A wooden knob is held on a hand plane by a hidden rod and a nut. Please design the rod.

Datum: the top of the iron boss it screws into. The boss has an M6 × 1 hole, threaded 10.5 mm deep, and the last 2.5 mm is the tap's lead. Above the boss, the knob has a 7 mm bore. The nut's mouth is 27.7 mm above the datum, and the nut is threaded 13.5 mm deep, again with 2.5 mm of lead.

Wood shrinks, so the user must be able to tighten the nut 3.5 mm further down before anything runs out of thread. Firm tightening, about 1 Nm, pulls with some 830 N. Damp gets in through the wood. We need 1,500 a year.

The two threaded holes set the length. 8 mm goes into the boss, 27.7 mm spans the wood, and 7.3 mm enters the nut, for 43 mm in all. The nut then has 3.7 mm of good thread left to follow the shrinking wood.

Each end is threaded for 12 mm. The upper thread starts 23 mm above the boss, which is 4.7 mm below the nut's mouth, so it doesn't run out first either. The middle stays plain, and 0.5 mm chamfers start the threads.

At 830 N the thread's stress area, about 20 mm², carries 41 MPa, which is low for 304 stainless. That steel also won't rust inside damp wood. Bright 6 mm bar needs no turning, only cutting and threading, and it passes the 7 mm bore freely.

The part in FreeCAD (millimetres):

```python
"""Knob rod. Z = 0 is its lower end, 8 mm below the top of the boss; +Z points up to the nut."""

import FreeCAD as App
import Part
from FreeCAD import Vector

M6 = 6
KNOB_ROD_L = 43

R6 = M6 / 2

rod = Part.makeCylinder(R6, KNOB_ROD_L)
end_edges = [e for e in rod.Edges if isinstance(e.Curve, Part.Circle)]
result = rod.makeChamfer(0.5, end_edges)

Part.show(result)
```
